Under a robot's thin plastic roof lies a plate that carries what stands on top. Weight up here is unwelcome. Positions (x, y) are in mm from the centre.

- Four posts with M8 threads: (±178, ±188.5).
- M4 screws: mast (±38, -306) and (±38, -274); handset stands (±116, -258) and (±138, -258); range sensor (-145, -220) and (-175, -220); operator panel (±88, 202) and (±88, 268).
- M6 antenna studs: (±152, 170).
- Leads, in grommets for 18 mm holes: (0, 235), (-160, -220), (0, -288), (±43, -240).
- Stop-button contacts hang through at (66, 235) and need 50 mm. The button may be struck with 50 N.
- The roof's inside is 469 wide, with end arcs of 286.5 radius about y ±40 and a 3 mm inner rounding at the top.

Quantity: 50 a year.

Everything asked for is a hole in a flat sheet, so this is one laser-cut piece of 3 mm aluminium 5052, with no bends.

The outline follows the roof, 3.5 mm inside it. That keeps the edge out of the 3 mm rounding, so the roof lies flat on the plate and the screws clamp both together.

The middle carries nothing. A window of 240 x 280 mm takes out 0.54 kg at the very top of the robot and leaves a strip in front and one behind.

The rear strip takes the blow on the stop button. It spans 356 mm between posts and is about 135 mm wide beside the 50 mm hole. Then 50 × 356 / 4 = 4,450 N mm gives 22 MPa, and the strip dips about 2 mm. That can be felt, but does no harm.

The model, in FreeCAD:

```python
"""Roof plate."""

import math
import FreeCAD as App
import Part
from FreeCAD import Vector


def four(x, y):
    """The corners of a centred rectangle."""
    return [(x, y), (-x, y), (-x, -y), (x, -y)]


def both(*spots):
    """Each spot and its mirror image in x."""
    return [(side * x, y) for x, y in spots for side in (1, -1)]


CLEAR = {2.5: 2.9, 3: 3.4, 4: 4.5, 5: 5.5, 6: 6.6, 8: 9}
END_Y = 40
TOP_R = 290
SMALL_GROMMET_D = 18
TOWER_X = 238
FLANK_Y = 205
PANEL_T = 1.5
ROOF_PLATE_T = 3
POST = 30
POST_X = 178
POST_Y = FLANK_Y - PANEL_T - POST / 2
MAST_Y = -302
MAST_SPOTS = both((38, -4), (38, 28))
LEAD_CLIP_AT = (14, 48)  # the camera lead's clip in the mast: y, z
HANDSETS = both((127, -258))
STAND_SPOTS = both((11, 0))
HANDSET_WAYS = both((43, -240))
STOP_AT = (66, 0)
STOP_WAY_D = 50
ANTENNAS = both((152, 170))
UNITS = {
    "Operator panel": ((200, 90, 22), 4, four(88, 33)),
    "Range sensor": ((48, 36, 44), 4, both((15, 0))),
}
ROOF_UNITS = [("Operator panel", 0, 235), ("Range sensor", -160, -220)]


def spots_at(place, spots):
    """Where a hole pattern lies in plan once it is placed."""
    return [(place[0] + x, place[1] + y) for x, y in spots]


def holes(d, spots, span):
    """Cylinders along z, one at each spot."""
    return [Part.makeCylinder(d / 2, span[1] - span[0], Vector(x, y, span[0])) for x, y in spots]


def round_corners(solid, radius):
    """Fillet the upright edges."""
    return solid.makeFillet(radius, [e for e in solid.Edges if e.BoundBox.ZLength > 1])


def pad(size, radius, centre, span):
    """A rounded rectangle, extruded along z."""
    corner = Vector(centre[0] - size[0] / 2, centre[1] - size[1] / 2, span[0])
    return round_corners(Part.makeBox(size[0], size[1], span[1] - span[0], corner), radius)


def plan(radius, half_width):
    """The robot's outline: an arc at each end, between straight flanks."""
    y = END_Y + math.sqrt(radius ** 2 - half_width ** 2)
    edges = []
    for s in (1, -1):
        start = Vector(s * half_width, s * y, 0)
        end = Vector(-s * half_width, s * y, 0)
        edges.append(Part.Arc(start, Vector(0, s * (END_Y + radius), 0), end).toShape())
        edges.append(Part.LineSegment(end, Vector(-s * half_width, -s * y, 0)).toShape())
    return Part.Face(Part.Wire(edges))


def roof_holes():
    """Holes through roof and roof plate, by diameter."""
    screws = spots_at((0, MAST_Y), MAST_SPOTS) + [s for at in HANDSETS for s in spots_at(at, STAND_SPOTS)]
    screws += [s for name, x, y in ROOF_UNITS for s in spots_at((x, y), UNITS[name][2])]
    ways = [(x, y) for _, x, y in ROOF_UNITS] + [(0, MAST_Y + LEAD_CLIP_AT[0])]
    stop = spots_at(ROOF_UNITS[0][1:], [STOP_AT])
    return {CLEAR[4]: screws, 6.5: ANTENNAS, SMALL_GROMMET_D: ways + HANDSET_WAYS, STOP_WAY_D: stop}


through = (0, ROOF_PLATE_T)
plate = plan(TOP_R - 7, TOWER_X - 7).extrude(Vector(0, 0, ROOF_PLATE_T))
plate = round_corners(plate, 8)
cuts = [pad((240, 280), 20, (0, -10), through)]
for d, spots in roof_holes().items():
    cuts += holes(d, spots, through)
cuts += holes(CLEAR[8], four(POST_X, POST_Y), through)

result = plate.cut(cuts)
Part.show(result)
```
